While no gauge is fitted, the KF25 port of a diffusion pump must be shut by a lid that the user can take off.
- Port: flat steel face 64 mm across, with an opening of 26.2 in the middle.
- Six M5 threads lie on a 48 circle, each with 9 mm of full thread.
- Screws: M5 × 10 socket heads, the heads 8.5 across and 5 high.
- Seal: an O-ring of 26.6 × 3.53. The port's face has no groove for it.
- One side sees vacuum down to 10⁻⁷ mbar, the other 1 bar. Water may drip on the outside.
- Output: 150 a year.

Because the port's face is flat, the lid has to carry the O-ring. Its groove starts at the ring's own inside diameter of 26.6 and is 4.7 wide and 2.7 deep. The lid closes metal to metal, so the squeeze is always (3.53 − 2.7) / 3.53 = 24%, however hard the screws are turned.

The thickness of 8 comes from the screws. Counterbores 5 deep sink the heads flush and leave 3 mm beneath them, so a 10 mm screw reaches 7 mm into the port's thread. The counterbores are 9 across and stay 1.5 mm outside the groove.

Air helps to hold the lid on. The vacuum reaches out to the middle of the O-ring's cord, at a radius of 15, which makes about 0.1 × π × 15² = 71 N, so strength decides nothing here.

The disc is laser-cut from 304 plate to the port's 64 mm, then milled on both sides. Stainless does not rust at the seal.

The model, in OpenSCAD:

```openscad
// Gauge blank. Shuts the port while no gauge is fitted.

$fn = 96;

PAD_D = 64;
KF_CIRCLE = 48;
BLANK_T = 8;
BLANK_RING = 26.6;
BLANK_HOLE = 5.5;
BLANK_BORE = 9;
BLANK_SUNK = 5;
GROOVE_W = 4.7;
GROOVE_DEPTH = 2.7;
eps = 0.01;

module ring(d, bore, length) {
    linear_extrude(length)
        difference() {
            circle(d = d);
            circle(d = bore);
        }
}

module counterbore_hole() {
    translate([0, 0, -eps])
        cylinder(d = BLANK_HOLE, h = BLANK_T + 2 * eps);
    translate([0, 0, BLANK_T - BLANK_SUNK])
        cylinder(d = BLANK_BORE, h = BLANK_SUNK + eps);
}

difference() {
    cylinder(d = PAD_D, h = BLANK_T);
    translate([0, 0, -eps])
        ring(BLANK_RING + 2 * GROOVE_W, BLANK_RING, GROOVE_DEPTH + eps);
    for (i = [0:5])
        rotate([0, 0, i * 60])
            translate([KF_CIRCLE / 2, 0, 0])
                counterbore_hole();
}
```
